Stacked 340 to a motor, 510,000 a year, these sheets carry the alternating flux of a six-pole servo motor at up to 300 Hz. The stack sits in an aluminium housing bored 95 ±0.0175 mm, which must hold it by its outside alone against 34 Nm with everything at 120 C, and a rotor 54.8 mm across turns inside, its magnets each covering 50 degrees and sending 18 mWb per metre of stack through each pole. Nine coils each span three slot pitches, with one coil side to a slot: 54 wires of 0.9 mm, 34 mm² of copper, inside a 0.25 mm liner; the slots must lie in line through the stack.

Nine coils with one side to a slot need 18 slots. At 300 Hz eddy losses count, so the sheet is M270-35A, 0.35 mm thick. Half a million a year pays for a progressive die.

A magnet spreads its flux over two and a half teeth, so 5 mm teeth run near 1.45 T. The yoke carries half a pole's flux through 6.1 mm, at about 1.5 T. Between them lies a round-bottomed slot of 80 mm², enough for the copper, the liner and the space between wires. Its 2.4 mm mouth lets the wires in a few at a time.

The 56 mm bore leaves 0.6 mm to the rotor. The outside is 95.17 ±0.015 mm: the loosest pair has 0.1375 mm of interference, and the housing outgrows that only near 145 C. A notch 4.2 mm wide clocks the sheets in the stacking jig. It lies behind a tooth, where the yoke has iron to spare.

The model, in CadQuery:

```python
"""Stator lamination."""

import math
import cadquery as cq

SHEET = 0.35  # thin low-loss sheet for 300 Hz
STATOR_D = 95
SHRINK_FIT = 0.17  # the loosest housing outgrows it only above 145 C
STATOR_BORE = 56
SLOTS = 18
SLOT_PITCH = 360 / SLOTS
TOOTH = 5
SLOT_MOUTH = 2.4
SLOT_INNER = 29.3  # from the axis to the back of the tooth tips
SLOT_OUTER = 41.5
TIP_R = 0.3
NOTCH_W, NOTCH_DEPTH = 4.2, 1.5  # clocks the sheets in the stacking jig
FIRST_SLOT = 180  # the sheet, drawn with its first slot on +X, is turned by this in the motor
SLOT_CENTRE = (SLOT_OUTER + TOOTH / 2) / (1 + math.sin(math.radians(SLOT_PITCH / 2)))  # of the slot's round bottom
SLOT_R = SLOT_OUTER - SLOT_CENTRE


def polar(radius, angle):
    return radius * math.cos(math.radians(angle)), radius * math.sin(math.radians(angle))


NOTCH_ANGLE = 270 - FIRST_SLOT  # behind a tooth; at the top here, at the bottom in the motor
NOTCH_FLOOR = STATOR_D / 2 - NOTCH_DEPTH


def slot_half_width(x):
    """Half a slot's width at x from the axis, between teeth with parallel sides."""
    half = math.radians(SLOT_PITCH / 2)
    return x * math.tan(half) - TOOTH / 2 / math.cos(half)


x, y = polar(SLOT_R, 90 + SLOT_PITCH / 2)
mouth = slot_half_width(SLOT_INNER)
slot = (
    cq.Workplane("XY")
    .moveTo(SLOT_CENTRE + x, y)
    .lineTo(SLOT_INNER, mouth)
    .lineTo(SLOT_INNER, -mouth)
    .lineTo(SLOT_CENTRE + x, -y)
    .threePointArc((SLOT_OUTER, 0), (SLOT_CENTRE + x, y))
    .close()
    .extrude(SHEET)
    .faces("<X")
    .edges("|Z")
    .fillet(TIP_R)
)
slot = slot.union(
    cq.Workplane("XY").center(SLOT_INNER, 0).rect(2 * SLOT_MOUTH, SLOT_MOUTH).extrude(SHEET)
)

notch = (
    cq.Workplane("XY")
    .center(NOTCH_FLOOR + NOTCH_DEPTH, 0)
    .rect(2 * NOTCH_DEPTH, NOTCH_W)
    .extrude(SHEET)
    .edges("|Z")
    .fillet(TIP_R)
    .rotate((0, 0, 0), (0, 0, 1), NOTCH_ANGLE)
)

sheet = (
    cq.Workplane("XY")
    .circle((STATOR_D + SHRINK_FIT) / 2)
    .circle(STATOR_BORE / 2)
    .extrude(SHEET)
    .cut(notch)
)
for i in range(SLOTS):
    sheet = sheet.cut(slot.rotate((0, 0, 0), (0, 0, 1), i * SLOT_PITCH))

result = sheet
```
